- Planet between a 12-tooth sun and an 84-tooth fixed ring, module 0.4, 20°. 3,000 needed a year.
- From the planet's own axis: the sun's axis is 10 mm away. The sun has a profile shift of 0.5 and a 4.2 mm root diameter; the ring's tooth gaps reach 17.9 mm from the sun's axis.
- It turns on a 4 mm hardened pin, on a needle cage 7 mm outside and 6.8 mm wide, with the needles running directly in the gear.
- Washers, 8 mm across, stand 7.2 mm apart; the gear needs 0.2 mm of end float between them.
- Peak load 387 N at each mesh, 127 N continuously, on opposite flanks; up to 518 rpm on the pin.
- Each mesh needs about 0.03 mm of backlash, half of it from this gear.

Between 12 and 84 teeth fits a planet of 36. At module 0.4 those want 9.6 mm between axes, and opening that to 10 mm takes a total profile shift of 1.14. The sun has 0.5, so this gear gets 0.64.

The mesh with the small sun decides the material. At 387 N over 7 mm the contact stress is about 1,650 MPa, and 940 MPa continuously, beyond what toughened steel endures. So it is 16MnCr5, hobbed soft and case-hardened. The needles run in the bore, which needs that hardness too; it is ground to 7.01 mm after hardening, as are the faces. The teeth stay as hobbed, 0.015 mm thin for backlash.

The tips are 15.6 mm across, which leaves 0.1 mm to the roots of both sun and ring. Width is 7.0 mm, giving the 0.2 mm of float. The rim under the teeth is 3.45 mm thick, ample for loads from both sides.

CAD program (build123d, mm):

```python
"""Planet gear."""

import math
from build123d import *

CAGE_D = 7
EDGE = 0.2
MODULE, PRESSURE_ANGLE = 0.4, 20
PLANET_TEETH = 36
PLANET_SHIFT = 0.64
PLANET_TIP_D = 15.6
BACKLASH = 0.015  # off each gear's teeth: 10.7 arcmin at the output
PLANET_BORE = CAGE_D + 0.01  # leaves the needles 0.011 on the pin: 3.8 arcmin more
PLANET_W = 7


def polar(r, angle):
    return r * math.cos(math.radians(angle)), r * math.sin(math.radians(angle))


def root_d(teeth, shift):
    return MODULE * (teeth - 2.5 + 2 * shift)


def half_tooth(teeth, shift, thinned, r):
    """Half the angle that an involute tooth spans at radius r."""
    alpha = math.radians(PRESSURE_ANGLE)
    at = math.acos(min(MODULE * teeth / 2 * math.cos(alpha) / r, 1))
    pitch_half = (math.pi / 2 + 2 * shift * math.tan(alpha) - thinned / MODULE) / teeth
    return math.degrees(pitch_half + math.tan(alpha) - alpha - math.tan(at) + at)


def toothed(teeth, shift, thinned, low_d, tip_d, floor_d, first=0):
    """Section of a spur gear: involute flanks from low_d to tip_d, and gaps that round off to floor_d."""
    radii = [(low_d + (tip_d - low_d) * f) / 2 for f in (0, 0.4, 1)]
    flank = [(r, half_tooth(teeth, shift, thinned, r)) for r in radii]
    pitch = 360 / teeth
    with BuildSketch() as section:
        with BuildLine():
            for a in (first + k * pitch for k in range(teeth)):
                rise, fall = ([polar(r, a + side * half) for r, half in flank] for side in (-1, 1))
                ThreePointArc(*rise)
                ThreePointArc(rise[-1], polar(tip_d / 2, a), fall[-1])
                ThreePointArc(*fall[::-1])
                ThreePointArc(fall[0], polar(floor_d / 2, a + pitch / 2), polar(radii[0], a + pitch - flank[0][1]))
        make_face()
    return section.sketch


def rims(part, d, z):
    """The round edges of that diameter at that height."""
    return [e for e in part.edges().filter_by(GeomType.CIRCLE) if abs(2 * e.radius - d) < 1e-3 and abs(e.arc_center.Z - z) < 1e-3]


def step(d, z0, z1, mode=Mode.ADD):
    """One diameter of a turned piece, outside or as a bore."""
    with Locations((0, 0, (z0 + z1) / 2)):
        Cylinder(d / 2, z1 - z0, mode=mode)


def bore(d, z0, z1):
    step(d, z0, z1, Mode.SUBTRACT)


floor = root_d(PLANET_TEETH, PLANET_SHIFT)
with BuildPart() as planet:
    extrude(toothed(PLANET_TEETH, PLANET_SHIFT, BACKLASH, floor + MODULE / 2, PLANET_TIP_D, floor), PLANET_W)
    bore(PLANET_BORE, 0, PLANET_W)
    chamfer(rims(planet, PLANET_BORE, 0) + rims(planet, PLANET_BORE, PLANET_W), EDGE)

result = planet.part
```
